Everything in an oscillating fan's head hangs on its motor body. Datum: the motor axis, with z forward from the upright swivel axis. A 116 mm stator, 28 long, sits with its rear at z -22 on four M4 studs, 51 mm out at 60, 120, 240 and 300 degrees. Its coils reach z -36 at 44 mm radius and need cooling air. An end bell clamps the stator from the front; its 116 mm spigot enters 8 mm at the mouth, z 14.

A fixed 12 mm shaft is pressed in behind three oil felts, 20 x 30 x 4, filled from above; the rotor's air gap is only 0.35 mm. An 11 mm swivel pin enters 14 mm from a face 74 mm below the axis, and an M4 set screw from the side locks it, 7 mm above that face. The gear case bolts on at z -60: M4 at (-15, 20), (15, 20), (-4, -30), 3 mm dowels at (29, 15), (29, -27). Two handle feet, 50 degrees either side of top at z -28.1, pull 55 N each. An M12 cable gland and an earth screw are needed. Make 30,000 a year.

The air gap rules this piece: the stator's seat and the shaft's must share one axis. I make it an open cup in sand-cast iron, so both are turned in one chucking from the mouth. Walls are 5 to 6 mm round the stator and 7 mm at the back.

The shaft's hole is 17 mm long, behind a well 29.5 mm across and 13 deep that grips the felts. A drilled way from an M6 plug on top feeds it. Four ribs inside give the stud threads their depth; they are thick for the wall, so the mould needs chills behind them.

A boss below carries the swivel pin. From its face to the stator's bore is 16 mm, so the 14 mm pin stops 2 mm short of the stator. The back is faced flat for the gear case, and the dowel holes fix its place. Sixteen 5 mm vents at 47 mm radius lie just outside the coils. The outside has 1.5 degrees of draft.

The model, in CadQuery:

```python
"""Housing."""

from math import asin, cos, degrees, radians, sin, tan
import cadquery as cq

DRAFT = 1.5  # on all castings
SLOPE = tan(radians(DRAFT))
STOCK = 2  # on cast faces that are machined
M4_CORE = 3.3
TAP_DEPTH, TAP_DRILL_DEPTH = 9.5, 11  # blind M4 holes
AXIS_H = 122
KNUCKLE_H = 47
SWIVEL_SEAT = 11
SWIVEL_GRIP = 14
GROOVE_Z = 32.5
THRUST_T = 1
MOTOR_R = 64
MOUTH = 14
BACK, BACK_WALL, BACK_ROUND = -60, 7, 18
STATOR_D = 116
STATOR_Z = -22
SWIVEL_BOSS_R, COIL_ROOM = 14, (47, -38)  # the ribs are bored 3 clear of the coils
SWIVEL_BOSS_Y = KNUCKLE_H + THRUST_T - AXIS_H
STUD_R, STUD_ANGLES = 51, (60, 120, 240, 300)
STUDS = [(STUD_R * cos(radians(a)), STUD_R * sin(radians(a))) for a in STUD_ANGLES]
VENT_R, VENT_D, VENT_STEP, VENT_ROWS = 47, 5, 10, [(-5, 6), (135, 6), (255, 4)]  # too small for a child's finger, and outside the coils
VENTS = [(VENT_R * cos(radians(a)), VENT_R * sin(radians(a))) for first, count in VENT_ROWS for a in range(first, first + count * VENT_STEP, VENT_STEP)]
MOTOR_EARTH = (22, -30, BACK + BACK_WALL)
HANDLE_Z = -26.5  # where the handle's leaning plane meets the motor axis; its feet lie 1.6 further back
FOOT_ANGLE = 50
SHAFT_D = 12
WELL_D = 29.5
WELL_FLOOR = -43
WELL_MOUTH = -30
WELL_BOSS_R = 19.5
OIL_Z, OIL_D, OIL_END, OIL_THREAD = -44, 5, 11, 8  # from an M6 plug down to the well
CASE_SCREWS = [(-15, 20), (15, 20), (-4, -30)]
DOWELS = [(29, 15), (29, -27)]
DOWEL_D = 3


def turned(profile):
    """A solid about z from corners (r, z) or (r, z, fillet radius)."""
    corners = [p[:2] for p in profile]
    section = cq.Sketch().polygon(corners + corners[:1])
    for r, z, radius in (p for p in profile if len(p) == 3):
        section = section.reset().vertices(cq.selectors.NearestToPointSelector((r, z, 0))).fillet(radius)
    return cq.Workplane("XZ").placeSketch(section.reset()).revolve()


def blind_m4():
    return turned([(0, 0), (2, 0), (2, -TAP_DEPTH), (M4_CORE / 2, -TAP_DEPTH), (M4_CORE / 2, -TAP_DRILL_DEPTH), (0, -TAP_DRILL_DEPTH - 1)])


PIN_STEP = KNUCKLE_H + THRUST_T
PIN_GROOVES = (GROOVE_Z, PIN_STEP + SWIVEL_GRIP / 2)


def housing_r(z):
    return MOTOR_R - (MOUTH - z) * SLOPE


def on_housing(angle, z):
    """A place on the housing's side, z pointing out of the wall."""
    return cq.Location((0, 0, 0), (0, 0, 1), angle) * cq.Location((housing_r(z), 0, z), (0, 1, 0), 90 + DRAFT)


HANDLE_PLACE = cq.Location((0, 0, HANDLE_Z), (1, 0, 0), -degrees(asin(sin(radians(DRAFT)) / cos(radians(FOOT_ANGLE)))))  # both feet lie flat on the drafted wall
FOOT_R = housing_r(HANDLE_Z) * cos(radians(DRAFT))
FEET = [cq.Location((0, 0, 0), (0, 0, 1), side * FOOT_ANGLE) * cq.Location((0, FOOT_R, 0), (1, 0, 0), -90) for side in (1, -1)]
MOTOR_GLAND = on_housing(-30, -34)
OIL_MOUTH = housing_r(OIL_Z)


def housing_room():
    top, floor, inside, well = MOUTH + STOCK, BACK + BACK_WALL, STATOR_D / 2 - STOCK, WELL_D / 2 - STOCK - 0.3
    room = turned([(0, top), (inside, top), (inside - (top - floor) * SLOPE, floor, 11), (WELL_BOSS_R + 0.6, floor, 3), (WELL_BOSS_R, WELL_MOUTH),
                   (well + 0.3, WELL_MOUTH), (well, WELL_FLOOR + STOCK, 3), (0, WELL_FLOOR + STOCK)])
    # ribs for the studs
    rib = cq.Workplane("XY", origin=(STUD_R + 5, 0, STATOR_Z + STOCK)).slot2D(10 + 11, 11).extrude(BACK - STATOR_Z, taper=-DRAFT)
    for angle in STUD_ANGLES:
        room = room.cut(rib.rotate((0, 0, 0), (0, 0, 1), angle))
    # rib for the oil way
    oil_rib = (
        cq.Workplane("XY", origin=(0, WELL_D / 2, OIL_Z + OIL_D / 2 + 2.5))
        .rect(OIL_D + 5, MOTOR_R, centered=(True, False))
        .extrude(BACK - OIL_Z, taper=-DRAFT)
    )
    return room.cut(oil_rib)


def housing_casting():
    top = MOUTH + STOCK
    body = turned([(0, BACK), (housing_r(BACK), BACK, BACK_ROUND), (housing_r(top), top), (0, top)])
    pad = turned([(0, BACK - STOCK), (42, BACK - STOCK), (43, BACK), (0, BACK)])  # pad for the gear case
    sections = [
        cq.Workplane("XY", origin=(0, y, z))
        .rect(2 * SWIVEL_BOSS_R + 2 * z * SLOPE, -y - STATOR_D / 2, centered=(True, False))
        .val()
        for y, z in ((SWIVEL_BOSS_Y - STOCK - 1, top), (SWIVEL_BOSS_Y - STOCK, -SWIVEL_BOSS_R))
    ]
    boss = cq.Workplane(obj=cq.Solid.makeLoft(sections))
    boss = boss.edges("<Z and |Y").fillet(SWIVEL_BOSS_R - 2)  # boss for the swivel pin
    return body.union(pad).union(boss).cut(housing_room())


# mouth, back and swivel boss are faced
housing = housing_casting().intersect(
    cq.Workplane("XY", origin=(0, SWIVEL_BOSS_Y, BACK)).box(200, 200, MOUTH - BACK, centered=(True, False, False))
)

(r, z), seat = COIL_ROOM, STATOR_D / 2
housing = (
    housing
    .cut(turned([(30, z), (r, z), (r, STATOR_Z), (seat, STATOR_Z), (seat, MOUTH - 1), (seat + 1, MOUTH), (30, MOUTH)]))
    .cut(cq.Workplane("XY", origin=(0, 0, WELL_FLOOR)).circle(WELL_D / 2).extrude(WELL_MOUTH - WELL_FLOOR))
    .cut(cq.Workplane("XY", origin=(0, 0, BACK)).circle(SHAFT_D / 2).extrude(MOUTH - BACK))
    .cut(cq.Workplane("XZ", origin=(0, SWIVEL_BOSS_Y, 0)).circle(SWIVEL_SEAT / 2).extrude(-2 * SWIVEL_GRIP))
    .cut(cq.Workplane("YZ", origin=(0, PIN_GROOVES[1] - AXIS_H, 0)).circle(2).extrude(-SWIVEL_BOSS_R - 1))
)

for x, y in STUDS:
    housing = housing.cut(blind_m4().translate((x, y, STATOR_Z)))

oil_way = turned([(0, OIL_END - 1.5), (OIL_D / 2, OIL_END), (OIL_D / 2, MOTOR_R), (0, MOTOR_R)])
housing = (
    housing
    .cut(oil_way.rotate((0, 0, 0), (1, 0, 0), -90).translate((0, 0, OIL_Z)))
    .cut(cq.Workplane("XZ", origin=(0, OIL_MOUTH, OIL_Z)).circle(3).extrude(OIL_THREAD, both=True))
)

screw_places = [cq.Location(p) for p in (MOTOR_EARTH, *[(x, y, BACK) for x, y in CASE_SCREWS])]
for place in screw_places + [HANDLE_PLACE * foot for foot in FEET]:
    housing = housing.cut(cq.Workplane(cq.Plane(place)).circle(2).extrude(11, both=True))

for holes, d in ((VENTS, VENT_D), (DOWELS, DOWEL_D)):
    housing = housing.cut(cq.Workplane("XY", origin=(0, 0, BACK)).pushPoints(holes).circle(d / 2).extrude(2 * BACK_WALL))

housing = housing.cut(cq.Workplane(cq.Plane(MOTOR_GLAND)).circle(6).extrude(11, both=True))

result = housing
```
